Two upright plywood plates form the sides of a small toy car. They carry its axles and gears, so they must stand square and parallel. Design the piece that joins them low down, across the car.

Datum: the middle of this piece's lower edge, which is level with the plates' lower edges. Measure y across and z up.
- The plates are 2.5 mm thick, with inner faces at y = ±10.
- Each has a slot 2.4 mm wide, open at its lower edge and 12 mm high.
- A deck lies over the plates at z = 47 and reaches y = ±35. Stay inside that.

The plates carry a 50 N hand on the deck straight down to the axles. This piece only keeps them from leaning. The child assembles it without glue or screws and may splash it with salt water. The yearly need is 50,000.

A halved joint suits the slots that the plates already have: each piece fills the other's slot, and no fastener is needed. The plates' slots are 2.4 mm wide, so 2.5 mm plywood grips in them. I cut it by laser.

The piece has two slots of its own, centred at y = ±11.25 and 2.4 mm wide. They run from z = 12 to the top edge. With the plates' slots ending at 12 mm, the lower edges come out level.

It is 23.5 mm high. Each plate is therefore held by its faces over 11.5 mm in this piece's slot, which resists leaning. The plate's own slot grips this piece over 12 mm, which keeps the two square to each other. At 38 mm wide, about 6.5 mm of wood stays outside each slot to form the outer cheek, and the piece keeps well within the deck.

The slot mouths have 0.3 mm chamfers to help a child start the joint. The lower corners are rounded to 4 mm.

The model, in build123d:

```python
"""Cross piece, drawn flat: X is the brief's y, Y is its z, and the thickness runs along Z."""

from functools import cache
from build123d import *

PLY = 2.5  # as measured on each batch of sheet
SLOT_W = PLY - 0.1  # slots grip the sheet
SIDE_H = 47
SIDE_GAP = 20
CROSS_W = 38
CROSS_R = 4
CROSS_H = SIDE_H / 2
HALVING = 12  # height at which the halved joints meet
SIDE_IN = SIDE_GAP / 2
LEAD_IN = 0.3
ON_EDGE = (Align.CENTER, Align.MIN)


@cache
def make_cross_piece():
    with BuildPart() as cross:
        with BuildSketch() as outline:
            Rectangle(CROSS_W, CROSS_H, align=ON_EDGE)
            fillet(outline.vertices().group_by(Axis.Y)[0], CROSS_R)
            with Locations([(side * (SIDE_IN + PLY / 2), HALVING) for side in (-1, 1)]):
                Rectangle(SLOT_W, CROSS_H, align=ON_EDGE, mode=Mode.SUBTRACT)
            chamfer(outline.vertices().group_by(Axis.Y)[-1].sort_by(Axis.X)[1:-1], LEAD_IN)
        extrude(amount=PLY)
    return cross.part


result = make_cross_piece()
```
